An emitter cartridge needs a front that guides air round its needle, shields the point and gives fingers a grip for a quarter turn. It sits on a holder of PBT-GF30 V0, whose flange is a 23.2 mm circle with six lobes reaching 26.4 mm. From the flange's front face, a locating ring of 10.3 mm diameter rises 1 mm, and the 1 mm needle's tip stands at 5.7 mm. Outside the ring, a weld ridge 0.6 mm wide and 0.5 mm high runs round the same face on a 21.7 mm circle. Air enters inside the ring through a 0.6 mm jet, up to 16 l/min.

The tip should lie 1 to 3 mm behind the front. It carries ±7 kV, with corona and ozone round it. Cartridges stand 60 mm apart, and 24,000 are needed a year.

The cap must join the holder for life and stand up to corona. PBT-GF30 V0, the holder's own material, allows an ultrasonic weld, and injection moulding suits 24,000 a year.

The outside continues the holder's six lobes, with 3 mm fillets between them and 2° of draft. At 7.2 mm high, the front stands 1.5 mm ahead of the tip.

Inside, a 10.4 mm chamber fits over the locating ring with 0.05 mm a side and centres the cap. Air then passes a 2.8 mm throat round the needle. That ring of 5.4 mm² is 19 times the jet's area, so the jet alone meters the flow. The mouth widens to 7.5 mm and keeps its wall about 3 mm from the tip.

A ring-shaped hollow between chamber and grip evens out the walls. It leaves a 1.5 mm rim, which takes the weld ridge. The rim is flat, so before welding the cap stands on the ridge, 0.5 mm off the flange, and sinks onto it as the ridge melts. The locating ring, 1 mm high, already centres it then. A ridge that drops into a ready groove has nothing to melt into, and the cap would come off.

CAD program (build123d, mm):

```python
"""Nozzle cap, drawn as moulded. z points to the front from the back of the holder's flange, so the flange's front face is at z = FLANGE_T."""

from build123d import *

DRAFT = 1
GRIP_D, LOBE_D, LOBE_R = 23.2, 26.4, 2.2
FLANGE_T, MOUTH_Z, MOUTH_D = 1.8, 9, 7.5
RIM_T = 1.5
CHAMBER_D = 10.4
THROAT_D = 2.8
THROAT_Z = 4.5


def turned(*points):
    """A solid of revolution about z from (radius, z) points."""
    with BuildPart() as body:
        with BuildSketch(Plane.XZ):
            Polygon(*points, align=None)
        revolve(axis=Axis.Z)
    return body.part


def grip_outline():
    with BuildSketch() as grip:
        Circle(GRIP_D / 2)
        with PolarLocations(LOBE_D / 2 - LOBE_R, 6):
            Circle(LOBE_R)
        fillet(grip.vertices().filter_by(lambda v: Vector(v).length < GRIP_D / 2 + 0.1), 3)
    return grip.sketch


chamber, rim, roof = CHAMBER_D / 2, GRIP_D / 2 - RIM_T, MOUTH_Z - 1.6
with BuildPart() as cap:
    with BuildSketch(Plane.XY.offset(FLANGE_T)):
        add(grip_outline())
    extrude(amount=MOUTH_Z - FLANGE_T, taper=2 * DRAFT)
    fillet(cap.edges().group_by(Axis.Z)[-1], 1)
    # The hollow leaves a flat rim, which the holder's energy director melts into; the horn bears on the flange right behind it
    add(turned((chamber + 1.3, FLANGE_T), (rim, FLANGE_T), (rim - 0.2, roof), (chamber + 1.5, roof)), mode=Mode.SUBTRACT)
    add(turned((0, FLANGE_T), (chamber, FLANGE_T), (chamber, THROAT_Z), (chamber - 0.1, THROAT_Z + 1.4), (chamber - 1.5, THROAT_Z),
               (THROAT_D / 2, THROAT_Z), (THROAT_D / 2, THROAT_Z + 1.2), (MOUTH_D / 2 - 1, THROAT_Z + 1.5),
               (MOUTH_D / 2, MOUTH_Z), (0, MOUTH_Z)), mode=Mode.SUBTRACT)

result = cap.part
```
